At full extension, something on the inner tip of each screw in a load binder must meet the end of its nut and keep the screw from running out. From the tip, the screw has a plain land 17 mm across and 3 mm long, a groove 13 mm across and 4 mm long, then its 22 mm thread; the nut is bored 18 mm, with its mouth opened to 20 mm, and the whole nut must still be engaged at the stop. The stop travels in a 27 mm bore and may stand no more than 1 mm beyond the tip, because another screw comes up from the other side; a driver who forces the handle puts about 44 kN on it, and the year's need is 100,000.

Nothing closed can slip into the groove, so the stop begins as a plain ring and is swaged down until it fills the groove and grips the land. That asks for a soft steel. I choose C10C, cold formed and zinc plated before fitting.

It is 7 mm long, flush with the tip, and ends where the thread begins, so the nut meets it with its full length engaged. At 25 mm across it overlaps the nut's mouth by 2.5 mm all round and still clears the bore by 1 mm. A 0.3 mm chamfer breaks its outer edges.

The nut pushes it toward the tip, and the part inside the groove bears on the land. The shear area is π × 17 × 4 = 214 mm², so 44 kN gives 206 MPa. I estimate that it shears at 64 kN. It bears on only 94 mm², at 467 MPa, so it may dent first; a pull test must show.

The model, in CadQuery:

```python
"""Stop collar."""

import cadquery as cq

TIP_D = 17
TIP_L = 7
GROOVE_D, GROOVE_L = 13, 4  # in the plain end
COLLAR_D, COLLAR_CHAMFER = 25, 0.3

result = (
    cq.Workplane("XY")
    .circle(COLLAR_D / 2)
    .extrude(TIP_L)
    .edges("%CIRCLE")
    .chamfer(COLLAR_CHAMFER)
    .faces("<Z")
    .workplane(origin=(0, 0, 0))
    .cboreHole(GROOVE_D, TIP_D, TIP_L - GROOVE_L)
)
```
